Inside a motor's terminal box, four live studs point at an earthed aluminium lid. Their tips end only 3.5 mm below it, and a loose strand or a badly bent cable lug could bridge the gap. An insulator is needed on the lid's underside.

Origin at the lid's centre, x along its long side:

- Studs at x = -1.5 and -19.5, each at y = 5.5 and -20.5. Their washers are 9 mm across. Up to 163 V.
- The lid's gasket leaves a window from -36 to 36 in x and -29.5 to 29.5 in y. In the corner at negative x and y it also covers everything beyond x = -26.5 and y = -20.5.
- An earth boss, 8.5 mm across, at (21, 9.5) must stay bare, with room for its cable lug.
- A 4 mm peg stands at (-16, 27).

The yearly need is 2,500.

The liner has to cover the studs with a margin and stay off the gasket, earth boss and peg. Polyester film 0.5 mm thick insulates 163 V easily and still leaves 3 mm above the stud tips.

It runs from -35 to 12 in x and from -28.5 to 20 in y. That keeps 1 mm from the gasket's window and 4.75 mm from the earth boss. The corner beyond x = -25.5 and y = -19.5 is cut away, again 1 mm clear of the gasket. The nearest stud washer still lies 1.5 mm inside that cut.

Corners have a 3 mm radius so that they do not lift. The film is cut on a steel-rule die and glued to the lid's underside.

The part in CadQuery (millimetres):

```python
"""Lid liner. Lies over the four studs, inside the gasket."""

import cadquery as cq

FILM_T = 0.5  # thickness of the polyester film

outline = [
    (-25.5, -28.5),
    (12, -28.5),
    (12, 20),
    (-35, 20),
    (-35, -19.5),
    (-25.5, -19.5),
]

liner = (
    cq.Workplane("XY")
    .polyline(outline)
    .close()
    .extrude(FILM_T)
    .edges("|Z")
    .fillet(3)
)

result = liner
```
